Six motor-lead connectors lie in a bay under each wing of a drone. The bay needs a lid that comes off whenever a motor is changed.

- Bay opening: 34 x 33 mm.
- Recess round it: 38.5 x 46.5 mm with 2.25 mm corners. Its flat seat lies 1.1 mm inside the wing's lower skin at the middle.
- Two M2 threads on the long centre line, 40 mm apart.
- The same lid must fit the left and the right wing.
- Only air loads act on it. It must not conduct, since the connectors lie just behind it.
- 80 a year, used outdoors in sun.

With almost no load, this can be the simplest piece on the aircraft: a flat plate of 38 x 46 mm, 1.2 mm thick, with 2 mm corners. That leaves 0.25 mm of gap all round and lies within about 0.1 mm of the skin at its middle. Following the wing's slight curve would have made a left and a right version for no useful gain.

PA12 insulates, and the plates fill gaps in a powder build that is running anyway, so they need no tool. They are printed flat. Bare PA12 grows brittle in sun, so they get the same opaque paint as the wing. Two 2.4 mm holes, 40 mm apart, take the M2 screws. The plate is symmetrical, so it can't go on the wrong way round.

The part in build123d (millimetres):

```python
"""Wing cover."""

from build123d import *

CUT = Mode.SUBTRACT
DOWN = (0, 0, -1)
M2_CLEAR = 2.4
WING_COVER = (-19, 19, -23, 23)
WING_COVER_SCREWS = [(0, -20), (0, 20)]
COVER_GRIP = 1.2


def rod(start, way, d, length):
    return Solid.make_cylinder(d / 2, length, Plane(Vector(start), z_dir=Vector(way)))


def cover_prism(plane, outline, z0, z1, grow=0):
    """A cover or its opening: from and to along the plane's x, and along its y."""
    a0, a1, b0, b1 = outline
    with BuildPart() as prism:
        with BuildSketch(plane.offset(z0)):
            with Locations(((a0 + a1) / 2, (b0 + b1) / 2)):
                RectangleRounded(a1 - a0 + 2 * grow, b1 - b0 + 2 * grow, 2 + grow)
        extrude(amount=z1 - z0)
    return prism.part


with BuildPart() as cover:
    add(cover_prism(Plane.XY, WING_COVER, -COVER_GRIP, 0))
    add([rod((a, b, 0), DOWN, M2_CLEAR, COVER_GRIP) for a, b in WING_COVER_SCREWS], mode=CUT)

result = cover.part
```
